The free end of a 63 mm ball screw turns at up to 1,200 rpm inside a hollow piston rod, which slides past it at 500 mm/s over a stroke of 1,030 mm. Something has to steady that end in the rod's honed 70 mm bore without spinning against it. The screw's end carries a sealed ball bearing, 47 mm outside and 12 mm wide, which begins 6 mm beyond the screw's end face; between them is a 31 mm shoulder. Air trapped in the rod must get past. The surroundings are lightly greased, and 36 are needed a year.

Sitting on the bearing's outer ring, the guide only slides along the bore while the screw spins inside it. Acetal slides on steel without scoring the honed surface.

It is a ring 69.5 mm across and 24 mm long, with 0.5 mm of play in the bore and 2 mm chamfers at both ends. The bearing presses into a 46.92 mm seat against a 4 mm lip. The lip's 42 mm bore clears the screw's shoulder, and the lip starts 2 mm above the screw's end face. A groove behind the bearing takes a 47 mm circlip.

The rod displaces 3,848 mm² × 500 mm/s = 1.9 l/s. Six 6 mm holes on a 59 mm circle give 170 mm², so the air passes at about 11 m/s. The ring is turned from tube, and the holes are drilled in a jig.

CAD program (CadQuery, mm):

```python
"""Tip guide. z = 0 is the lip's open face, 2 mm beyond the screw's end face, and z rises away from the screw."""

import cadquery as cq

CLIP_PLAY = 0.15  # a circlip's groove is so much wider
TIP_D = 25
TIP_BEARING = (TIP_D, 47, 12)
GUIDE_H, GUIDE_LIP, GUIDE_AIR, GUIDE_HOLES = 24, (42, 4), 6, (59, 6)
GUIDE_CLIP = (49.5, 1.75, 4.4)
ROD_BORE = 70
GUIDE_SEAT = TIP_BEARING[1] - 0.08
GUIDE_GROOVE = (GUIDE_CLIP[0], GUIDE_LIP[1] + TIP_BEARING[2], GUIDE_CLIP[1] + CLIP_PLAY)

groove = (
    cq.Workplane("XY", origin=(0, 0, GUIDE_GROOVE[1]))
    .circle(GUIDE_GROOVE[0] / 2)
    .extrude(GUIDE_GROOVE[2])
)

guide = (
    cq.Workplane("XY")
    .circle((ROD_BORE - 0.5) / 2)
    .extrude(GUIDE_H)
    .edges("%CIRCLE")
    .chamfer(2)
    .faces(">Z")
    .workplane()
    .cboreHole(GUIDE_LIP[0], GUIDE_SEAT, GUIDE_H - GUIDE_LIP[1])
    .faces("<Z")
    .edges(cq.selectors.RadiusNthSelector(0))
    .chamfer(0.5)
    .faces(">Z")
    .edges(cq.selectors.RadiusNthSelector(0))
    .chamfer(0.5)
    .cut(groove)
    .faces(">Z")
    .workplane(origin=(0, 0, GUIDE_H))
    .polarArray(GUIDE_HOLES[0] / 2, 0, 360, GUIDE_HOLES[1])
    .hole(GUIDE_AIR)
)

result = guide
```
